Fixed in a toy's body, this piece receives the twist-off head: 60 degrees of turn must lock it with a click, without rocking, and hold 90 N upward. From the neck's axis, with z = 0 on the collar's top, the head brings a 14 mm journal down to z = -6.2. Two lugs at its end, 2 mm thick with 0.3 mm chamfers on top, reach radius 8.8; locked, they lie at 74 degrees (5 mm wide) and 254 degrees (4 mm). Detent grooves 0.35 mm deep lie at 0 and 180 degrees. The head opens anticlockwise, seen from above, and has a second pair of grooves for that place, which lie at 120 and 300 degrees when it is locked. The body offers a 24.6 mm round pocket with ledges at z = -6.4, slots 13.8 mm wide and 1.9 mm high out to y = ±12.5, and a 1.1 mm key at x = 3.2, beyond y = 11.2. The collar rests at z = -1.9 with 1.3 mm studs at radius 9.9, at 110 and 290 degrees. A 0.8 mm board hangs at z = -7.2, with holes of 1.7 and 2.2 mm at y = 10.8 and -10.8.

Pull and twist are kept apart. The lugs enter by slots turned 60° from their locked place and run in tracks under a 2.1 mm plate; the tracks' ends are the stops. Over each locked lug a ramp comes down 0.24 mm, 0.04 mm lower than the lug's top, and so draws the head down tight. Inside the lugs' chamfers the lands carry 90 / (2 × 2.2 × 1.65) = 12 MPa.

The click comes from two fingers freed by slots in the same moulding. They are 7 mm long and taper from 1.8 to 1.1 mm. Lifting a tooth by 0.3 mm takes about 8 N, and the root sees 25 MPa, so polycarbonate serves as the spring. They end 0.4 mm below the top face, clear of the collar's glue.

Tabs 13.6 mm wide fill the body's slots, and a notch for the key allows one position. Unequal studs of 1.5 and 2 mm, staked over the board, keep it from going on end for end. Face down it would still fit, so its upper face must be marked. The piece is injection moulded, with the tracks open downward.

The part in CadQuery (millimetres):

```python
"""Neck socket. With staked False, as it leaves the mould: the studs for the coding board are still straight."""

from math import cos, radians, sin, tan
import cadquery as cq

RIB = 1.1
DRAFT = 1  # degrees, on the outer wall and the key's notch
GAP = 0.1  # keeps the slots' fillets short of a full round, and runs the ramps into the skirt
RUN = 0.15  # round what slides or turns
LEAD_IN = 0.3
CRUSH = 0.04  # by which the ramps stand lower than the locked lugs' tops
CODE_T = 0.8
CODE_Z = -7.2
CODE_STUD_Y = 10.8
NECK_TWIST = 60
SPIGOT_D = 14
SPIGOT_END = -6.2
LUGS, LUG_R, LUG_T = [(74, 5), (254, 4)], 8.8, 2  # bearing and width: unequal, so the head goes in one way round only
SOCKET_D, SOCKET_TOP, SOCKET_T, SOCKET_FOOT, SOCKET_SKIRT = 24.2, -1.9, 2.1, -6.4, 2
SOCKET_TAB_W = 13.6
SOCKET_TAB_Y = 12.4
SOCKET_TAB_T = 1.8
SOCKET_KEY_X, SOCKET_KEY_Y = 3.2, 11.1  # a key in the body's back lets the socket in one way round only
RAMP_LAND, RAMP_L = 2.5, 1.5  # the end of each track draws the head down onto the collar
FINGER_L = 7
FINGER_T = 1.1
FINGER_ROOT_T = 1.8
FINGER_TIP = 1.0
FINGER_SLOT = 1.0
FINGER_RELIEF = 0.4  # between them and the collar's glue face
NOSE_DEEP, NOSE_LAND, NOSE_ANGLE = 0.3, 0.3, 33  # both teeth climb out together, at a light twist of the hand
STUD_D, STUD_BOSS_RIM, STAKE_RIM, STAKE_H = 1.5, 0.5, 0.55, 0.6
CODE_STUDS = [(CODE_STUD_Y, STUD_D), (-CODE_STUD_Y, 2)]  # place and size: unequal, so the coding board can't go on end for end
COLLAR_STUD_R = 9.9
COLLAR_STUD_AT = 110


def nose(grow=0):
    """The detent's tooth, which points from +x at the spigot's axis."""
    tip, root = SPIGOT_D / 2 - NOSE_DEEP - grow, SPIGOT_D / 2 + RUN
    land = NOSE_LAND / 2
    flare = land + (root - tip) / tan(radians(NOSE_ANGLE))
    return [(tip, land), (tip, -land), (root, -flare), (root, flare)]


def finger_plan(grow=0):
    """The detent spring on the +x side, thicker toward its root; with grow, the slot round it, which ends at the root."""
    bore = SPIGOT_D / 2 + RUN
    return [(bore + FINGER_T + grow, -FINGER_TIP - grow), (bore + FINGER_T + grow, FINGER_L), (bore + FINGER_T - FINGER_ROOT_T - grow, FINGER_L),
            (bore - grow, 0), (bore - grow, -FINGER_TIP - grow)]


def turned(solid, angle):
    """The solid, turned about the spigot's axis."""
    return solid.rotate((0, 0, 0), (0, 0, 1), angle)


staked = True

bore, skirt, ceiling = SPIGOT_D / 2 + RUN, SOCKET_D / 2 - SOCKET_SKIRT, SOCKET_TOP - SOCKET_T
land = SPIGOT_END + LUG_T - CRUSH
height = SOCKET_TOP - SOCKET_FOOT
foot = cq.Workplane("XY", origin=(0, 0, SOCKET_FOOT))
top = cq.Workplane("XY", origin=(0, 0, SOCKET_TOP))

finger = foot.polyline(finger_plan()).close().extrude(height)
slot = (  # frees a finger
    foot.polyline(finger_plan(FINGER_SLOT)).close().extrude(height)
    .cut(finger)
    .edges("|Z and >Y").fillet(FINGER_SLOT / 2 - GAP)
)

socket = foot.circle(SOCKET_D / 2).extrude(height, taper=DRAFT)
tabs = (
    foot.rect(SOCKET_TAB_W, 2 * SOCKET_TAB_Y).extrude(SOCKET_TAB_T)
    .edges("|X and >Z").chamfer(LEAD_IN)
)
socket = socket.union(tabs)

# notch for the body's key
key_w, spread = RIB + 2 * RUN, 2 * height * tan(radians(DRAFT))
notch = (
    cq.Workplane("XY", origin=(SOCKET_KEY_X, SOCKET_KEY_Y + SOCKET_T / 2, SOCKET_FOOT))
    .rect(key_w, SOCKET_T)
    .workplane(offset=height)
    .rect(key_w + spread, SOCKET_T + spread)
    .loft()
)
socket = socket.cut(notch)

# the lugs' tracks under the plate: their ends are the stops
for bearing, width in LUGS:
    ends = [(0, 0, -width / 2), (0, SOCKET_D, -width / 2), (NECK_TWIST, SOCKET_D, width / 2 + RUN), (NECK_TWIST, 0, width / 2 + RUN)]
    points = []
    for twist, along, off in ends:
        a = radians(bearing + twist)
        points.append((along * cos(a) - off * sin(a), along * sin(a) + off * cos(a)))
    track = (
        foot.polyline(points).close().extrude(ceiling - SOCKET_FOOT)
        .intersect(foot.circle(skirt).extrude(ceiling - SOCKET_FOOT))
    )
    socket = socket.cut(track)

# ramps over the locked lugs
for bearing, width in LUGS:
    start = -width / 2
    ramp = (
        cq.Workplane("YZ")
        .polyline([(start, ceiling), (start, land), (start + RAMP_LAND, land), (start + RAMP_LAND + RAMP_L, ceiling)])
        .close()
        .extrude(skirt + GAP)
    )
    socket = socket.union(turned(ramp, bearing))

# bore, entry slots, and the slots that free the fingers
opening = foot.circle(bore).extrude(height)
for bearing, width in LUGS:
    entry = foot.rect(2 * LUG_R, width + 2 * RUN, centered=(False, True)).extrude(height)
    entry = turned(entry, bearing + NECK_TWIST).intersect(foot.circle(LUG_R + RUN).extrude(height))
    opening = opening.union(entry)
opening = opening.union(slot).union(turned(slot, 180))
detent = finger.union(foot.polyline(nose()).close().extrude(height))
opening = opening.cut(detent).cut(turned(detent, 180))
socket = socket.cut(opening)

# the fingers end short of the collar
relief = top.polyline(finger_plan(FINGER_SLOT / 2)).close().extrude(-FINGER_RELIEF)
socket = socket.cut(relief).cut(turned(relief, 180))

collar_studs = top.polarArray(COLLAR_STUD_R, COLLAR_STUD_AT, 360, 2).circle(STUD_D / 2).extrude(-SOCKET_T)
socket = socket.cut(collar_studs)

for y, stud in CODE_STUDS:
    head = stud + 2 * STAKE_RIM
    seat = cq.Workplane("XY", origin=(0, y, CODE_Z))
    socket = socket.union(seat.circle(stud / 2 + STUD_BOSS_RIM).extrude(ceiling - CODE_Z))
    socket = socket.union(seat.circle(stud / 2).extrude(-(CODE_T + (0 if staked else STAKE_H * (head / stud) ** 2))))
    if staked:
        socket = socket.union(cq.Workplane("XY", origin=(0, y, CODE_Z - CODE_T)).circle(head / 2).extrude(-STAKE_H))

result = socket
```
